Background: the inner half of a toy robot's hollow left leg, thigh to shin. y runs backward, z up from the floor, depth from the leg's seam toward the robot's middle.
- Outer half: 2.3 × 8 screws from this side at (y, z) (−14, 52), (23, 39) and (7, 81).
- The leg swings 7.2 degrees each way on a 4 mm pin at (4, 98).
- A drive lever's hub ends 12.5 deep: radius 3.6 round that pin, tapering to 2.6 at (5.4, 91.1), where a screw from inside the leg holds it. It brings up to 1.17 N m at mid stroke.
- A second fixed 4 mm pin at (−9, 98) passes into a link's eye, 8 mm across, inside the leg. It must find the eye blind; a funnel in the eye catches the pin's tip up to 2.1 mm off centre.
- Ankle: a 3 mm pin at (4, 21), ending 24 deep; the foot's cheek is 15.0 deep.
- 70 N pull on the foot. 100,000 a year.

The lever's torque decides the top of this shell. Over the 7 mm between pin and screw, 1.17 N m is a force of about 167 N, too much for a screw alone. So the hub sits in a socket of its own tapered outline, about 3 mm deep, and the screw only holds it in.

As the leg swings, the second pin moves 13 × sin 7.2 = 1.6 mm up and down in it. It passes through a slot 5 mm wide and 8.9 mm long. Ribs behind the slot surround the link's eye and leave it only that travel and 0.3 mm more. If the leg is put on at mid swing, the eye stands at most 2.0 mm off the pin, within the 2.1 mm that its funnel catches, so the pin finds it.

At the ankle a boss bored 3.12 mm starts 15.2 deep, just clear of the foot's cheek. It bears on 8.8 mm of pin, so half of 70 N gives 1.3 MPa. The rest is an ABS moulding, mostly 1.3 mm thick. Its three screw wells are on this inner side, out of sight.

The model, in FreeCAD:

```python
"""Left leg inner. It is drawn as the right leg's, with y along X, z along Y and depth along Z; the mirror at the end turns X forward, so in the result X is -y."""

import math
import FreeCAD as App
import Part
from FreeCAD import Vector


def tan(degrees):
    return math.tan(math.radians(degrees))


def polar(centre, radius, degrees):
    return centre[0] + radius * math.cos(math.radians(degrees)), centre[1] + radius * math.sin(math.radians(degrees))


def bearing(a, b):
    return math.degrees(math.atan2(b[1] - a[1], b[0] - a[0]))


WALL, LIMB_WALL, RIB = 1.5, 1.3, 1.2
SKIN_DRAFT, END_DRAFT, DRAFT, PIN_DRAFT = 2, 1.2, 1, 0.6
PLAY = 0.1
PIN_RUN = 0.12
TALL = 42  # higher than any shell
CORE_REACH = 7  # a core pin is at most so many diameters long
CLEAR = 2.6
WELL, WELL_BOSS, SPIGOT, SEAT = 4.8, 7.2, 1, 2.6
HIP, ANKLE = (4, 98), (4, 21)
LINK_AHEAD = 13
LINK_TOP = (HIP[0] - LINK_AHEAD, HIP[1])
SHOULDER = (0, 168.5)
UPPER_TILT = 14
FORK = 23.5  # from the shoulder to the leg lever's pin
LEVER_PIN = polar(SHOULDER, FORK, -90 - UPPER_TILT)
LEVER_WAY = bearing(HIP, LEVER_PIN)
CRANK_ABOVE, THROW = 20, 2.5
HIP_D = 4
PIVOT_D = 3
ANKLE_PIN = 48
THIGH = ((68, -12, 10, 8, 9.5, 2.8), (72, -14.5, 11, 9, 12.8, 3), (75, -17.5, 14, 10.6, 15.2, 3.4), (80, -18, 15, 10.6, 15.5, 3.4), (92, -17.5, 16, 9, 15.6, 3.3),
         (102, -17, 16, 7.2, 15.5, 3.2), (106, -14.5, 15, 5.5, 14.8, 3), (108, -4, 11, 3, 12, 2.6))
SHIN = ((20, -20, 30, 21, 21, 2.4), (29, -20.5, 31, 21.3, 21.3, 2.4), (42, -20, 29.5, 19.8, 19.8, 2.3), (54, -21.5, 21, 16.3, 17, 2.3), (65, -22, 10.5, 13, 14, 2.3),
        (70.5, -19, 8, 10.6, 11.6, 2.3))
TONGUE = ((30, -32.5, -6, 11, 11, 5), (36, -31.7, -6, 10.7, 10.7, 5), (42, -27, -6, 9.8, 9.8, 5), (45.5, -19, -6, 8, 8, 5))
TIER_STEP, TIER_DROP = 0.6, 10
TIER = ((-30, 47.5), (-21, 55.5, 10), (-13, 59.5, 12), (2, 58, 40), (40, 52))
SKIRT = ((-40, 35.5), (-21, 33.3), (-9, 26.5), (17, 26), (40, 27.5))
KNEE = (1.5, 68)
KNEE_DISC = ((7.5, 0), (7.2, 12.5), (5.6, 14.8), (4.6, 14.8), (4.3, 14), (2.8, 14), (2.4, 14.6))
EAR_RIM, EAR_R = 18.5, 15.3
ANKLE_EAR = ((EAR_R, EAR_RIM), (EAR_R - 0.2, 23), (EAR_R - 1.3, 25), (9.8, 28.6), (8.2, 28.8), (7.6, 27.6), (3, 28))
ANKLE_EAR_ROOM = ((EAR_R - 1.6, 10), (EAR_R - 1.9, 23), (9.8, 26.1))
LEG_SCREWS = ((-14, 52), (23, 39), (7, 81))
HUB_SCREW, HUB_R, HUB_SMALL_R, HUB_FLOOR = 7, 3.6, 2.6, 12.5  # the socket for the lever's hub
HUB_LOW = polar(HIP, -HUB_SCREW, LEVER_WAY)
LINK_HALF = 2.8
LINK_EYE = 4
LINK_RISE = LINK_AHEAD * THROW / CRANK_ABOVE + 0.3  # that eye has so much room up and down in the thigh
CHEEK = 15  # the instep's flat sides, between the ankle bosses


def clean(shape):
    """The shape with its split faces and edges merged."""
    if not hasattr(Part, "ShapeUpgrade"):
        return shape.removeSplitter()
    unify = Part.ShapeUpgrade.UnifySameDomain(shape, True, True, True)
    unify.build()
    return unify.shape()


def join(shape, *others):
    return clean(shape.fuse(list(others)))


def remove(shape, *tools):
    return clean(shape.cut(list(tools)))


def flowing(rows, count):
    """Rows at even steps, on curves that pass through the given ones and never overshoot them."""
    steps = [math.hypot(b[0] - a[0], max(abs(q - p) for p, q in zip(a[1:4], b[1:4]))) for a, b in zip(rows, rows[1:])]
    rates = [[(q - p) / h for p, q in zip(a, b)] for a, b, h in zip(rows, rows[1:], steps)]
    slopes = [rates[0], *([2 * p * q / (p + q) if p * q > 0 else 0 for p, q in zip(a, b)] for a, b in zip(rates, rates[1:])), rates[-1]]
    out = []
    for i in range(count):
        s, k = i * sum(steps) / (count - 1), 0
        while k < len(steps) - 1 and s > steps[k]:
            s, k = s - steps[k], k + 1
        t, h = s / steps[k], steps[k]
        out.append([(1 + 2 * t) * (1 - t) ** 2 * a + t * (1 - t) ** 2 * h * p + t * t * (3 - 2 * t) * b + t * t * (t - 1) * h * q
                    for a, b, p, q in zip(rows[k], rows[k + 1], slopes[k], slopes[k + 1])])
    return out


def inset(rows, wall, open_ends):
    """The rows of a surface that lies a wall's thickness further in (further out, if negative)."""
    first = rows[0][0] + (-1 if open_ends[0] else wall)
    last = rows[-1][0] - (-1 if open_ends[1] else wall)
    out = []
    for row in rows[::4]:
        at = first + (row[0] - rows[0][0]) * (last - first) / (rows[-1][0] - rows[0][0])
        seen = min(max(at, rows[0][0] - abs(wall) * 0.999), rows[-1][0] + abs(wall) * 0.999)
        near = [(r, math.copysign(math.sqrt(wall**2 - (r[0] - seen) ** 2), wall)) for r in rows if abs(r[0] - seen) < abs(wall)]
        inner, outer = (min, max) if wall > 0 else (max, min)
        low, high, deep = outer(r[1] + d for r, d in near), inner(r[2] - d for r, d in near), inner(r[3] - d for r, d in near)
        if high - low > 2 and deep > 1:
            out.append([at, low, high, deep, *min(near, key=lambda n: abs(n[0][0] - seen))[0][4:]])
    return out


def body(rows, wall=0, open_ends=(False, False), room=False, sections=20):
    """The inner half of a smooth solid on the parting plane. A row is (place along, from, to, depth of the outer half, depth of the inner half, fullness):
    fullness 2 is an ellipse and 5 nearly square.
    With wall, the surface that much further in; a room reaches past the parting and past open ends."""
    rows = [(at, low, high, deep, fullness) for at, low, high, _, deep, fullness in rows]
    if wall:
        rows = inset(flowing(rows, 801), wall, open_ends)
    wires, base = [], -1 if room else 0
    for i, (at, low, high, deep, fullness) in enumerate(flowing(rows, sections)):
        crest, reach = (low + high) / 2, (high - low) / 2
        k = (2 ** (-1 / fullness) - 0.5) / 0.375
        d = min(tan(SKIN_DRAFT) * k * deep, 0.2 * reach)
        poles = [(low, base), (low + d, k * deep), (crest - k * (reach - d), deep), (crest, deep),
                 (crest + k * (reach - d), deep), (high - d, k * deep), (high, base)]
        tilt = tan(END_DRAFT) * (1 - 2 * i / (sections - 1))
        points = [Vector(a, at + tilt * z, z) for a, z in poles]
        curve = Part.BSplineCurve()
        curve.buildFromPolesMultsKnots(points, [4, 3, 4], [0, 1, 2], False, 3)
        wires.append(Part.Wire([curve.toShape(), Part.LineSegment(points[-1], points[0]).toShape()]))
    return Part.makeLoft(wires, True, False, False, 8)


def hollow(rows, wall=WALL, **more):
    return body(rows, wall, room=True, **more)


def outline(corners, z=0, shrink=0):
    """A polygon at height z, its sides moved in by shrink; a corner (x, y, r) is rounded."""
    points = [Vector(c[0], c[1], z) for c in corners]
    turn = math.copysign(1, sum(a.cross(b).z for a, b in zip(points, points[1:] + points[:1])))
    runs = []
    for i, corner in enumerate(corners):
        a, b = (points[i] - points[i - 1]).normalize(), (points[(i + 1) % len(points)] - points[i]).normalize()
        inward = Vector(0, 0, turn).cross(a + b) * (1 / (1 + a.dot(b)))
        tip, convex = points[i] + inward * shrink, math.copysign(1, a.cross(b).z * turn)
        if len(corner) == 2:
            runs.append([tip])
            continue
        radius = max(corner[2] - shrink * convex, 0.2)
        reach, centre = radius * math.tan(a.getAngle(b) / 2), tip + inward * (radius * convex)
        runs.append([tip - a * reach, centre + (tip - centre).normalize() * radius, tip + b * reach])
    edges = []
    for run, following in zip(runs, runs[1:] + runs[:1]):
        if len(run) == 3:
            edges.append(Part.Arc(*run).toShape())
        edges.append(Part.LineSegment(run[-1], following[0]).toShape())
    return Part.Wire(edges)


def prism(corners, z0, z1, draft=DRAFT, grow=0):
    """The polygon, grown by grow, at z0, and drawn to z1; it narrows on its way by the draft."""
    return Part.makeLoft([outline(corners, z0, -grow), outline(corners, z1, abs(z1 - z0) * tan(draft) - grow)], True, True)


def rib(corners, tip):
    """A rib that hangs from a shell's wall down to tip."""
    return prism(corners, tip, TALL, -PIN_DRAFT)


def plate(rows, proud, corners):
    """An armour plate: the surface raised by proud, within the polygon."""
    return clean(body(rows, -proud).common(prism(corners, -1, TALL)))


def behind_plate(rows, wall, proud, corners, **more):
    """The room behind such a plate, which keeps the wall even there."""
    return clean(hollow(rows, wall - proud, **more).common(prism(corners, -2, TALL, grow=-WALL)))


def oblong(x0, x1, y0, y1):
    return [(x0, y0), (x1, y0), (x1, y1), (x0, y1)]


def turned(profile, at=(0, 0), ring=False):
    """A round solid from (radius, place along its axis) pairs. The axis is Z through the point at."""
    pairs = dict.fromkeys(profile if ring else [(0, profile[0][1]), *profile, (0, profile[-1][1])])
    points = [Vector(r, 0, z) for r, z in pairs]
    solid = Part.Face(Part.makePolygon(points + points[:1])).revolve(Vector(0, 0, 0), Vector(0, 0, 1), 360)
    solid.Placement = App.Placement(Vector(at[0], at[1], 0), App.Rotation(Vector(0, 0, 1), 37))
    return solid


def post(at, diameter, z0, z1, draft=PIN_DRAFT):
    """A round post of that diameter at z0, which widens toward z1 by the draft."""
    return turned([(diameter / 2, z0), (diameter / 2 + abs(z1 - z0) * tan(draft), z1)], at)


def tube(at, outer, bore, tip, deep=4):
    """A boss that hangs from a shell's wall down to tip. Its bore has a lead-in, and has its size at deep."""
    def radius(z):
        return bore / 2 + (tip + deep - z) * tan(PIN_DRAFT)

    end = min(tip + CORE_REACH * bore, TALL)
    inside = [(radius(tip) + 0.2, tip), (radius(tip + 0.3), tip + 0.3)]
    inside += [(radius(end), end), *([(0, end), (0, TALL)] if end < TALL else [])]
    return turned([*inside, (outer / 2 + (TALL - tip) * tan(PIN_DRAFT), TALL), (outer / 2, tip)], at, ring=True)


def well_boss(at):
    outer = WELL_BOSS / 2
    return turned([(0, SPIGOT), (WELL / 2, SPIGOT), (WELL / 2, 0), (outer, 0), (outer + TALL * tan(PIN_DRAFT), TALL)], at)


def well(at):
    return turned([(CLEAR / 2, SPIGOT / 2), (CLEAR / 2, SEAT), (WELL / 2, SEAT), (WELL / 2 + (TALL - SEAT) * tan(PIN_DRAFT), TALL)], at)


def stadium(a, b, radius_a, radius_b, z):
    """The outline round two circles, at height z."""
    way, lean = bearing(a, b), math.degrees(math.asin((radius_a - radius_b) / math.dist(a, b)))
    back = [Vector(*polar(a, radius_a, way + t), z) for t in (90 - lean, 180, lean - 90)]
    front = [Vector(*polar(b, radius_b, way + t), z) for t in (lean - 90, 0, 90 - lean)]
    return Part.Wire([Part.Arc(*back).toShape(), Part.LineSegment(back[2], front[0]).toShape(),
                      Part.Arc(*front).toShape(), Part.LineSegment(front[2], back[0]).toShape()])


def lobe(a, b, radius_a, radius_b, z0, z1, draft=PIN_DRAFT):
    """That outline at z0, drawn to z1; it narrows on its way by the draft."""
    less = abs(z1 - z0) * tan(draft)
    return Part.makeLoft([stadium(a, b, radius_a - d, radius_b - d, z) for z, d in ((z0, 0), (z1, less))], True, True)


def below(line, floor=-5, drop=0):
    """The polygon under a line."""
    return [*((c[0], c[1] - drop, *c[2:]) for c in line), (line[-1][0], floor), (line[0][0], floor)]


def eye_pocket():
    """Ribs round the link's top eye, which leave it only the travel of a step."""
    (y, z), wide, high, tip = LINK_TOP, LINK_EYE + 0.4, LINK_EYE + LINK_RISE, LINK_HALF + 0.3
    frame = remove(rib(oblong(y - 12, y + wide + RIB, z - high - RIB, z + high + 6), tip),
                   prism(oblong(y - 14, y + wide, z - high, z + high), tip - 1, TALL + 1, PIN_DRAFT))
    return [frame, rib(oblong(y - 12, y - wide, z - WALL / 2, z + WALL / 2), tip)]


def make_right_leg_inner():
    """Thigh, knee and shin are one shell. The inner half has the screw wells, the socket for the lever, and the pocket that holds the link's eye in line with its pin."""
    skirt, open_foot = below(SKIRT), (True, False)

    skin = body(SHIN)
    for tier in (1, 2):
        skin = join(skin, plate(SHIN, tier * TIER_STEP, below(TIER, drop=(tier - 1) * TIER_DROP)))
    skin = join(skin, body(TONGUE))
    skin = remove(skin, prism(skirt, -1, TALL))
    skin = join(skin, body(THIGH))
    skin = join(skin, turned(KNEE_DISC, KNEE), turned(ANKLE_EAR, ANKLE), post(ANKLE, 5.6, CHEEK + 2 * PLAY, EAR_RIM))

    room = hollow(SHIN, LIMB_WALL, open_ends=open_foot)
    for tier in (1, 2):
        room = join(room, behind_plate(SHIN, LIMB_WALL, tier * TIER_STEP, below(TIER, SHIN[1][0] - tier / 2, (tier - 1) * TIER_DROP), open_ends=open_foot))
    room = join(room, hollow(TONGUE, open_ends=open_foot))
    room = join(room, hollow(THIGH, LIMB_WALL, open_ends=open_foot))
    room = join(room, turned([(5.9, -1), (5.6, 11.3), (4.4, 12.6)], KNEE), turned(ANKLE_EAR_ROOM, ANKLE))
    room = join(room, prism(skirt, -1, EAR_RIM))
    room = remove(room, tube(ANKLE, 5.6, PIVOT_D + PIN_RUN, CHEEK + 2 * PLAY, ANKLE_PIN / 2 - CHEEK))
    room = remove(room, lobe(HIP, HUB_LOW, HUB_R + 1.3, HUB_SMALL_R + 1.3, HUB_FLOOR - WALL, TALL, -PIN_DRAFT))
    room = remove(room, *eye_pocket())
    room = remove(room, *map(well_boss, LEG_SCREWS))

    socket = lobe(HIP, HUB_LOW, HUB_R + PLAY / 2, HUB_SMALL_R + PLAY / 2, HUB_FLOOR, TALL, -PIN_DRAFT)
    bores = [post(at, d, HUB_FLOOR - 2, HUB_FLOOR + 1, 0) for at, d in ((HIP, HIP_D + PIN_RUN), (HUB_LOW, CLEAR))]
    window = lobe(polar(LINK_TOP, LINK_RISE, -90), polar(LINK_TOP, LINK_RISE, 90), HIP_D / 2 + 0.5, HIP_D / 2 + 0.5, 10, TALL, -PIN_DRAFT)
    return remove(skin, room, join(socket, *bores), window, *map(well, LEG_SCREWS))


piece = make_right_leg_inner()

result = piece.mirror(Vector(0, 0, 0), Vector(1, 0, 0))
Part.show(result)
```
